A painted robot link is bolted down through open notches in its corners, and two of them need a filler that closes the notch beyond the bolt head, so that dirt and sleeves don't catch there; that makes 1,000 a year. Measured along the notch from the top of the M8 head, the flat floor of the front notch starts about 20 mm wide and runs out into the link's rounded skin after some 45 mm, that of the rear one starts 23 mm wide and runs out after some 65 mm, and in both the wall square to it starts about 13 mm high. Seen from outside with the bolt head at the bottom, the wall stands to the right of the floor; the link's other two notches are mirrored and get a mirrored filler. An M3 thread, 6 mm deep, stands in the floor 8 mm along and 6.5 mm from the wall; the filler carries no load, but it should look like part of the link.

The notch asks for a wedge, so I make it solid: 50 mm long, tapering from 22 × 13 mm to 7 × 3.5 mm. These sizes suit the rear notch. In the front one the same wedge would run about 6 mm past the end of the floor, and the outer edge of its thin end would hang some 7 mm off the skin, where a sleeve can catch. So the front notch gets a wedge of its own, 35 mm long and tapering from 20 × 13 mm to 4.5 × 3.5 mm, which ends some 9 mm before the floor does. That makes 500 a year of each, and a die with two cavities casts them as a pair. The program builds each as a piece of its own: the front one as `front_cover`, the rear one as `result`. The mirrored fillers aren't in it; they are a piece of their own. On their side the front floor runs out sooner, after some 37 mm, so I ask their designer for a front wedge 28 mm long, tapering from 20 × 12 mm to 5 × 3.5 mm. The thin end stays blunt because a feather edge wouldn't fill in casting.

A plastic moulding 13 mm thick would sink as it cooled. A356 from a gravity die doesn't mind the thickness and takes the link's paint. The metal enters at the thick end.

The side next to the notch wall starts 0.3 mm clear of it and leans away by 3°. The end faces have 3° too. This lets the piece leave the die and drop into the notch without scraping.

The screw head sits in a well 3.5 mm above the floor, so an M3×8 has 4.5 mm in the thread. The well is open toward the outer side, away from the wall, and needs no side action. The wedge starts 1 mm beyond the bolt head.

The part in build123d (millimetres):

```python
"""Arm 2 corner covers, one for the rear notch and one for the front.

x runs along the notch from 1 mm beyond the bolt head, y away from the notch's wall, z up from its floor.
"""

import math
from build123d import *

FRONT, REAR, LEFT, RIGHT, UP, DOWN = (Vector(v) for v in ((1, 0, 0), (-1, 0, 0), (0, 1, 0), (0, -1, 0), (0, 0, 1), (0, 0, -1)))
COVER_DRAFT = 3
COVER_SEAT = 3.5
CLEAR = {3: 3.4, 4: 4.5, 5: 5.5, 6: 6.6, 8: 9, 10: 11}
SPLICE_COVER = (134, 50, (22, 13), (7, 3.5))  # rear notch: place on the link (not used here), length, and width from the notch wall and height at both ends
SPLICE_FRONT_COVER = (134, 35, (20, 13), (4.5, 3.5))  # the same for the front notch, whose floor runs out sooner
CORNER_SCREW = (7, 6.5)


def peg(at, way, d, length, taper=2):
    """A round boss that narrows along its way."""
    return Solid.make_cone(d / 2, d / 2 - length * math.tan(math.radians(taper)), length, Plane(at, z_dir=way))


def prism(plane, face, start, end, taper=0):
    with BuildPart() as body:
        extrude(plane.offset(start) * face, amount=end - start, taper=taper)
    return body.part


def keyhole(radius, corners):
    """A circle about the origin, drawn out along its tangents to corners that are listed anticlockwise."""
    ends = []
    for corner, way in ((Vector(corners[-1]), 1), (Vector(corners[0]), -1)):
        ends.append(corner.normalized().rotate(Axis.Z, way * math.degrees(math.acos(radius / corner.length))) * radius)
    back = -(Vector(corners[0]) + Vector(corners[-1])).normalized() * radius
    return Face(Wire([*Wire.make_polygon([ends[1], *corners, ends[0]], close=False).edges(), Edge.make_three_point_arc(ends[0], back, ends[1])]))


def corner_cover(sizes):
    """A wedge that fills the notch beyond a bolt."""
    _, length, *ends = sizes
    with BuildPart() as cover:
        for x, (wide, high) in zip((0, length), ends):
            with BuildSketch(Plane((x, 0, 0), LEFT, FRONT.rotate(Axis.Y, -COVER_DRAFT if x else COVER_DRAFT))):
                with BuildLine():
                    top = (0.3 + high * math.tan(math.radians(COVER_DRAFT)), high)
                    Polyline(top, (0.3, 0), (wide, 0))
                    ThreePointArc((wide, 0), (0.66 * wide, 0.66 * high), top)
                make_face()
        loft()
        add(prism(Plane((*CORNER_SCREW, 0), LEFT, UP), keyhole(3.1, [(18, -4), (18, 4)]), COVER_SEAT, 20, -COVER_DRAFT), mode=Mode.SUBTRACT)
        add(peg((*CORNER_SCREW, -1), UP, CLEAR[3], COVER_SEAT + 2, -COVER_DRAFT), mode=Mode.SUBTRACT)
    return cover.part


front_cover = corner_cover(SPLICE_FRONT_COVER)  # a casting of its own
result = corner_cover(SPLICE_COVER)
```
